- Chassis of a bench liquid dispenser: drives stand on its deck, pump hangs inside.
- Datum: deck top, rear left corner seen from behind; x right, y forward, z up.
- M3, on deck: bulkhead x147 y66/114/190/280; cover angle x17.5 y75/135; rail x201 y10.5/324.5; controller x27/107 y55/165; stops x178 y49.9/269.1.
- M4 hinge posts x210/320 y10.5, set ±0.7 sideways.
- M3, below: display x10/123 y218.5/249.5; pump x266.5/298.5 y11, x256.5/308.5 y116.5; sensor x275/290 y44.
- Deck openings: display 96×18 at x66.5 y234; keypad plug 24×12 at x68 y266; 20 mm grommets x50 y32, x67 y186, x125 y95. Keypad 126×118 at x68 y271.
- Rear wall: jack x25, 25-pin plug x70, z-21.5; 11 mm plugs x217/239.5 z-15/-35; pump block 59 wide, x282.5, up to z-16.
- Left wall: switch 19.2×13, y70; right: M4 knob y33; z-21.5.
- Bottom plate, M3: x12/333 y25/167.5/310 z-45.5.
- Machine 6 kg, base at most 2.5 kg; splashes; 400 a year.

Everything in the machine is located from this part, so deck and walls come from one laser-cut blank, bent into an inverted pan of 345 x 335 x 45.5 mm and powder-coated.

- **Sheet:** 1.5 mm steel. The developed area is about 0.18 m², so 0.18 x 1.5 x 7.85 = 2.1 kg. At 3 mm it would weigh 4.2 kg, over the limit.
- **Threads:** 1.5 mm holds only three turns of M3. The deck therefore has 4.2 mm holes for clinched nuts and standoffs.
- **Lips:** the side walls turn in at the bottom. The lips are 19 mm wide at the six bottom-plate screws and 7 mm between them, which keeps the opening wide.
- **Corners:** the walls meet with a 0.2 mm gap and are not welded.
- **Pump:** a 61 mm notch in the rear wall is open at the bottom, so the block goes in from below.
- **Hinge posts:** slots of 5.4 x 4.5 mm give the sideways setting.

Bends have a 1.5 mm inside radius.

The part in CadQuery (millimetres):

```python
"""Base."""

import math
import cadquery as cq

SHEET = 1.5
M4_CLEAR = 4.5
CLINCH_HOLE = {3: 4.2, 4: 5.4}
BASE_W, BASE_D, BASE_H = 345, 335, 45.5
CORNER_GAP = 0.2  # corners are relieved and left unwelded
FOOT_H = 8
FOOT_X = 12
FOOT_Y = 25
LIP = 7
LIP_TAB = 19
TAB_HALF = 12
DECK = FOOT_H + SHEET + BASE_H
FEET = [(x, y) for x in (FOOT_X, BASE_W - FOOT_X) for y in (FOOT_Y, BASE_D - FOOT_Y)]
BOTTOM_SCREWS = [(x, BASE_D / 2) for x, _ in FEET[::2]]
JACK_X, SERIAL_X, SOCKET_Z, SERIAL_POSTS = 25, 70, 33.5, 47.04
PLUG_HOLE, HOLE_PLUGS = 11, [(x, z) for x in (217, 239.5) for z in (20, 40)]
KNOB_Y = 33
SWITCH_Y, SWITCH_CUT = 70, (19.2, 13)
GROMMET_HOLE = 20
GROMMETS = [(50, 32), (67, 186), (125, 95)]
KEYPAD_X = 68
KEYPAD_Y = 271
DISPLAY_AT = (-1.5, -37)
VIEW = (96, 18)
DISPLAY_X, DISPLAY_Y = KEYPAD_X + DISPLAY_AT[0], KEYPAD_Y + DISPLAY_AT[1]
DISPLAY_HOLES = [(x, y) for x in (-56.5, 56.5) for y in (-15.5, 15.5)]  # 24 x 2 character module
TAIL_AT, TAIL_SLOT = (0, -5), (24, 12)  # the key board's socket passes the deck
BOARD_X = 67
BOARD_Y = 110
BOARD_HOLES = [(x, y) for x in (-40, 40) for y in (-55, 55)]
POST_PITCH = 110
POST_SLOT = 5.4  # the posts are set sideways until the tubes lie evenly over the wells
ARM_X = 265
HINGE_Y = 10.5
WEB_X = 157
WEB_SCREWS = [(WEB_X - 10, y) for y in (66, 114, 190, 280)]
ANGLE_SCREWS = [(17.5, 75), (17.5, 135)]
SENSOR_HOLES = (-7.5, 7.5)
RAIL_X = 201
RAIL_SCREWS = (10.5, BASE_D - 10.5)
SLIDER_Y = 210
SLIDER_L = 48
TRAVEL = (-134, 33)
STOPS = [(178, SLIDER_Y + end + math.copysign(SLIDER_L + CLINCH_HOLE[3], end) / 2) for end in TRAVEL]
PUMP_X, PUMP_Y, PUMP_Z, BLOCK_W, BLOCK_H, BLOCK_T, BLOCK_R = 282.5, -1, 24, 59, 30, 16, 4
STROKE = 26
NUT_FLANGE = 3.5
SLIDE_L = 56
TIE_L = STROKE + SLIDE_L + NUT_FLANGE + 3  # the heads of the nut's screws end the return stroke
BRACKET_Y = PUMP_Y + BLOCK_T + TIE_L
HANGER_X = 16
HANGER_Y = 12
BRACKET_STUDS = [(-26, 13), (26, 13)]
PUMP_SENSOR_Y = PUMP_Y + BLOCK_T + SLIDE_L / 2 + 1
SIDES = (-1, 1)


def holes(d, places, z=-SHEET):
    """Cutters for holes through the sheet whose lower face is at z."""
    return cq.Workplane("XY", origin=(0, 0, z)).pushPoints(places).circle(d / 2).extrude(SHEET)


def span(x0, x1, y0, y1, z0, z1):
    """A block by its faces."""
    return cq.Workplane("XY").box(x1 - x0, y1 - y0, z1 - z0, centered=False).translate((x0, y0, z0))


def window(x, y, size, radius):
    """A cutter for a rounded opening in the deck."""
    return cq.Workplane("XY").center(x, y).rect(*size).extrude(-SHEET).edges("|Z").fillet(radius)


def d_shell(x, z, grow):
    """A cutter with the outline of the shell of a 25-pin D-sub plug, inside."""
    w, h = 39.4 + 2 * grow, 8.3 + 2 * grow
    top = w / 2
    bottom = top - h / math.tan(math.radians(80))
    return (
        cq.Workplane("XZ", origin=(x, 0, z))
        .polyline([(-bottom, -h / 2), (bottom, -h / 2), (top, h / 2), (-top, h / 2)])
        .close()
        .extrude(-SHEET)
        .edges("|Y")
        .fillet(2.4 + grow)
    )


POSTS = [(ARM_X + side * POST_PITCH / 2, HINGE_Y) for side in SIDES]
RAIL_POSTS = [(RAIL_X, y) for y in RAIL_SCREWS]
DECK_NUTS = WEB_SCREWS + ANGLE_SCREWS + RAIL_POSTS
BOARD_POSTS = [(BOARD_X + x, BOARD_Y + y) for x, y in BOARD_HOLES]
DISPLAY_POSTS = [(DISPLAY_X + x, DISPLAY_Y + y) for x, y in DISPLAY_HOLES]
HANGERS = [(PUMP_X + side * HANGER_X, PUMP_Y + HANGER_Y) for side in SIDES]
PUMP_STUDS = [(PUMP_X + x, BRACKET_Y + y) for x, y in BRACKET_STUDS]
PUMP_SENSOR_STUDS = [(PUMP_X + x, PUMP_SENSOR_Y) for x in SENSOR_HOLES]

bend, socket_z = 2 * SHEET, SOCKET_Z - DECK

# deck, side walls and their lips
base = (
    span(0, BASE_W, bend, BASE_D - bend, -BASE_H, 0)
    .edges("|Y")
    .fillet(bend)
    .cut(
        span(SHEET, BASE_W - SHEET, bend, BASE_D - bend, SHEET - BASE_H, -SHEET)
        .edges("|Y")
        .fillet(SHEET)
    )
    .cut(span(LIP_TAB, BASE_W - LIP_TAB, bend, BASE_D - bend, -BASE_H, SHEET - BASE_H))
)

# front and rear walls
walls = (
    span(bend, BASE_W - bend, 0, BASE_D, -BASE_H, 0)
    .edges("|X and >Z")
    .fillet(bend)
    .cut(
        span(bend, BASE_W - bend, SHEET, BASE_D - SHEET, -BASE_H, -SHEET)
        .edges("|X and >Z")
        .fillet(SHEET)
    )
)
base = base.union(walls)

# the walls close the corners
for y in (0, BASE_D - SHEET):
    base = base.union(span(0, BASE_W, y, y + SHEET, -BASE_H, -bend))
for x in (0, BASE_W - SHEET):
    base = base.union(
        span(x, x + SHEET, SHEET + CORNER_GAP, BASE_D - SHEET - CORNER_GAP, bend - BASE_H, -bend)
    )

# the lips are wide only at their nuts
for y0, y1 in ((FOOT_Y, BASE_D / 2), (BASE_D / 2, BASE_D - FOOT_Y)):
    base = base.cut(
        span(LIP, BASE_W - LIP, y0 + TAB_HALF, y1 - TAB_HALF, -BASE_H, SHEET - BASE_H)
        .edges("|Z")
        .fillet(3)
    )

# rear wall
rear = cq.Workplane("XZ")
base = (
    base.cut(rear.pushPoints([(JACK_X, socket_z)]).circle(4.1).extrude(-SHEET))
    .cut(d_shell(SERIAL_X, socket_z, 0.8))
    .cut(
        rear.pushPoints([(SERIAL_X + side * SERIAL_POSTS / 2, socket_z) for side in SIDES])
        .circle(1.6)
        .extrude(-SHEET)
    )
    .cut(
        rear.pushPoints([(x, z - DECK) for x, z in HOLE_PLUGS])
        .circle(PLUG_HOLE / 2)
        .extrude(-SHEET)
    )
    .cut(
        cq.Workplane("XZ", origin=(PUMP_X, 0, PUMP_Z - DECK - BLOCK_H / 2))
        .rect(BLOCK_W + 2, 2 * BLOCK_H + 2)
        .extrude(-SHEET)
        .edges("|Y")
        .fillet(BLOCK_R + 1)
    )
)

# side walls
base = base.cut(
    cq.Workplane("YZ", origin=(0, SWITCH_Y, socket_z)).rect(*SWITCH_CUT).extrude(SHEET)
).cut(
    cq.Workplane("YZ", origin=(BASE_W, KNOB_Y, socket_z)).circle(CLINCH_HOLE[4] / 2).extrude(-SHEET)
)

# deck
base = (
    base.cut(window(DISPLAY_X, DISPLAY_Y, VIEW, 1))
    .cut(window(KEYPAD_X + TAIL_AT[0], KEYPAD_Y + TAIL_AT[1], TAIL_SLOT, 2))
    .cut(cq.Workplane("XY").pushPoints(POSTS).slot2D(POST_SLOT, M4_CLEAR).extrude(-SHEET))
    .cut(holes(GROMMET_HOLE, GROMMETS))
    .cut(holes(3, PUMP_STUDS + PUMP_SENSOR_STUDS))
    .cut(holes(CLINCH_HOLE[3], DECK_NUTS + BOARD_POSTS + STOPS + DISPLAY_POSTS + HANGERS))
    .cut(holes(CLINCH_HOLE[3], FEET + BOTTOM_SCREWS, -BASE_H))
)

result = base
```
